Twelve keys of an outdoor keypad need guiding, and each needs a border of blue light. Origin: centre of the face's front, y up, depth backwards, mm.
- Keys: 11.6 square, corner radius 2, at x −19, 0, 19 and y 18, 1.5, −15, −31.5; 1.2 proud at rest, front edges rounded to 1.2; stroke 1.5, tilt under 5°
- Springs push each key forward with up to 2.2 N; its 13.8 square flange must stop at depth 6.5
- Faceplate: 0.6 thick, 14.8 square openings with corner radius 3; it may not carry the springs' push
- Chassis: recess 63.2×67.2, centred at y −6.75; ledges at depth 2.4 from x ±26.6 outwards; 2 mm pegs at x ±28.7, y −26.75 and 17.25; throat 53.2 wide behind
- Two lamps a key, 5.9 each way from its centre at opposite corners, depth 11; they shine through a translucent mat and the keys' clear flanges
- Rain collects behind, down to y −40.6, and may leave only through the face's openings
- 20,000 yearly

Guiding and lighting happen in the same place, round each key, so one moulding in light-diffusing blue polycarbonate does both. Square sleeves run from depth 0.1 to 6.5 mm. Their rear ends take the lamps' light and stop the flanges; their front ends are the lit borders.

The bores taper from 12.04 mm at the back to 11.93 mm in front. That gives at least 0.16 mm a side, and about 4.3° of tilt at full stroke.

The sleeves of each row join into a beam behind a plate that stands 0.2 mm clear of the faceplate. Its edges are thinned to 1.1 mm, so the chassis's pegs can be staked over them without touching the faceplate. The springs' push then goes into the chassis. The pegs stand 20 mm below the guide's centre and 24 mm above it, so the guide fits only one way up.

Under the two outer bottom keys the collar is cut back to depth 2.4 mm over a 6 mm width. Water leaves there, and the cut opens along the mould's pull. The lowest openings end at y −38.9, so about 1.7 mm of water stays behind the faceplate below them.

CAD program (FreeCAD, mm):

```python
"""Key guide."""

import math

import FreeCAD as App
import Part
from FreeCAD import Vector

FINE_DRAFT = 0.5
SHUT_DRAFT = 3
ROOT_R = 0.5
SHEET = 0.6
COLUMNS, ROWS, PITCH_X, PITCH_Y, TOP_ROW = 3, 4, 19, 16.5, 18
OPENING, OPENING_R = 14.8, 3
FIELD_Y = TOP_ROW - (ROWS - 1) * PITCH_Y / 2
KEYS = [((1 - column) * PITCH_X, TOP_ROW - row * PITCH_Y) for row in range(ROWS) for column in range(COLUMNS)]
CAP = 11.6
CAP_R = 2
KEY_PLAY = 0.22
RECESS, BREAK, PLAY = 0.1, 0.25, 0.2
COLLAR = OPENING - 2 * PLAY
SLEEVE_W, GUIDE_Z = (COLUMNS - 1) * PITCH_X + COLLAR, SHEET + PLAY
GUIDE_W, GUIDE_H, GUIDE_R, GUIDE_EDGE_T, SEAT_Z, GUIDE_DEEP = 62.4, 66.4, 2.4, 1.1, 2.4, 6.5
GUIDE_PEGS = [(x, FIELD_Y + y) for x in (-28.7, 28.7) for y in (-20, 24)]  # uneven, so that the guide fits only with its drains down
DRAIN_W, DRAIN_XS = 6, (-PITCH_X, PITCH_X)  # outlets for the rain, in two blue borders
SEAT_PLAY = 0.4
THROAT_W = SLEEVE_W + 2 * SEAT_PLAY
PEG_HOLE = 2.2


def rounded(width, height, radius):
    """A rectangle with rounded corners."""
    x, y = width / 2 - radius, height / 2 - radius
    arcs = [
        Part.ArcOfCircle(
            Part.Circle(Vector(cx, cy, 0), Vector(0, 0, 1), radius),
            quarter * math.pi / 2,
            (quarter + 1) * math.pi / 2,
        )
        for quarter, (cx, cy) in enumerate([(x, y), (-x, y), (-x, -y), (x, -y)])
    ]
    edges = []
    for arc, following in zip(arcs, arcs[1:] + arcs[:1]):
        edges.append(arc.toShape())
        edges.append(Part.LineSegment(arc.EndPoint, following.StartPoint).toShape())
    return Part.Wire(edges)


def block(width, height, radius, bottom, top):
    """A straight block with rounded corners."""
    face = Part.Face(rounded(width, height, radius))
    return face.extrude(Vector(0, 0, top - bottom)).translated(Vector(0, 0, bottom))


def drafted(width, height, radius, start, end):
    """A block with rounded corners that narrows from start to end."""
    inset = abs(end - start) * math.tan(math.radians(FINE_DRAFT))
    wide = rounded(width, height, radius).translated(Vector(0, 0, start))
    narrow = rounded(width - 2 * inset, height - 2 * inset, radius - inset).translated(Vector(0, 0, end))
    return Part.makeLoft([wide, narrow], True, True)


def make_drains():
    """Rain behind the guide drains out through the face: under two keys of the bottom row the collar is set back"""
    drain_y = KEYS[-1][1] - CAP / 2 - (OPENING - CAP)
    inner = DRAIN_W / 2
    outer = inner + SEAT_Z * math.tan(math.radians(SHUT_DRAFT))
    profile = Part.makePolygon([
        Vector(-outer, 0, 0),
        Vector(outer, 0, 0),
        Vector(inner, 0, SEAT_Z),
        Vector(-inner, 0, SEAT_Z),
        Vector(-outer, 0, 0),
    ])
    drain = Part.Face(profile).extrude(Vector(0, OPENING - CAP, 0))
    return [drain.translated(Vector(x, drain_y, 0)) for x in DRAIN_XS]


collar = block(COLLAR, COLLAR, OPENING_R - PLAY, RECESS, GUIDE_Z)
collar = collar.makeChamfer(BREAK, [edge for edge in collar.Edges if edge.BoundBox.ZMax < GUIDE_Z - BREAK])
collars = [collar.translated(Vector(x, y, 0)) for x, y in KEYS]

# Plate, with thinner edges that leave room for the stakes' heads
plate = block(THROAT_W, GUIDE_H, GUIDE_R, GUIDE_Z, SEAT_Z).translated(Vector(0, FIELD_Y, 0))
plate_edges = block(GUIDE_W, GUIDE_H, GUIDE_R, SEAT_Z - GUIDE_EDGE_T, SEAT_Z).translated(Vector(0, FIELD_Y, 0))
peg_holes = [
    Part.makeCylinder(PEG_HOLE / 2, GUIDE_EDGE_T, Vector(x, y, SEAT_Z - GUIDE_EDGE_T))
    for x, y in GUIDE_PEGS
]

# The sleeves of a row are joined into a beam; they guide the keys and pipe the lamps' light to the collars
rows = [TOP_ROW - row * PITCH_Y for row in range(ROWS)]
beam = drafted(SLEEVE_W, COLLAR, OPENING_R - PLAY, SEAT_Z, GUIDE_DEEP)
beams = [beam.translated(Vector(0, y, 0)) for y in rows]
gap = drafted(PITCH_X - COLLAR, CAP + 2 * KEY_PLAY, ROOT_R, GUIDE_DEEP, SEAT_Z)
gaps = [
    gap.translated(Vector((column - (COLUMNS - 2) / 2) * PITCH_X, y, 0))
    for y in rows
    for column in range(COLUMNS - 1)
]
well = drafted(CAP + 2 * KEY_PLAY, CAP + 2 * KEY_PLAY, CAP_R + KEY_PLAY, GUIDE_DEEP, RECESS)
wells = [well.translated(Vector(x, y, 0)) for x, y in KEYS]

guide = (
    plate.multiFuse([plate_edges.cut(peg_holes)] + collars + beams)
    .cut(gaps)
    .cut(wells)
    .cut(make_drains())
    .removeSplitter()
)

result = guide
Part.show(result)
```
